At each corner of a manipulator's lower link, one of these joins an arm of 80 x 40 mm hollow section, 80 mm upright, to a ground 35 mm pivot pin. The pair on one pin must line up, and their outer faces set the link's width of 290 mm; shims are fitted against the outer faces at the head's end and the inner ones at the elbow's. The worst corner carries 13 kN across the pin; the machine works indoors, and at four in each the shop needs 240 a year.

The tube decides the outside. At 90 mm diameter the boss is taller than the 80 mm section, so the tube's end can be coped to it and land on steel over its full height. At 44 mm long it stands 2 mm proud of the tube's sides, which gives the weld a ledge. Over that length the pin presses with 13,000 / (35.2 x 44) = 8 MPa, which is nothing for S355.

It is turned from bar. Welding a thick boss to thin tube moves it, so the bore and the outer face keep some stock: the boss is turned with a 32 mm bore and 46 mm long, and the model shows it as finished. Once the link is welded, both bosses of a pin are bored in line to 35.2 mm, faced to the link's width and chamfered. At the elbow's end the inner faces are skimmed square to the bore as well, since shims can't correct a tilt; they do make up for what comes off. The thick wall leaves ample metal for that correction. The edges have 1 mm chamfers, so that the pin enters easily.

The model, in OpenSCAD:

```openscad
// Link boss.

$fn = 192;

PIN_D = 35;
LEAD = 1;
BOSS_D = 90;
BOSS_L = 44;
BOSS_PLAY = 0.2;

// Section of a ring with all four corners chamfered.
module ring_section(outer, inner, length, edge, z = 0) {
    ri = inner / 2;
    ro = outer / 2;
    top = z + length;
    polygon([
        [ri + edge, z], [ro - edge, z],
        [ro, z + edge], [ro, top - edge],
        [ro - edge, top], [ri + edge, top],
        [ri, top - edge], [ri, z + edge]
    ]);
}

outer = BOSS_D;
inner = PIN_D + BOSS_PLAY;
length = BOSS_L;
edge = LEAD;

rotate_extrude()
    ring_section(outer, inner, length, edge, -length / 2);
```
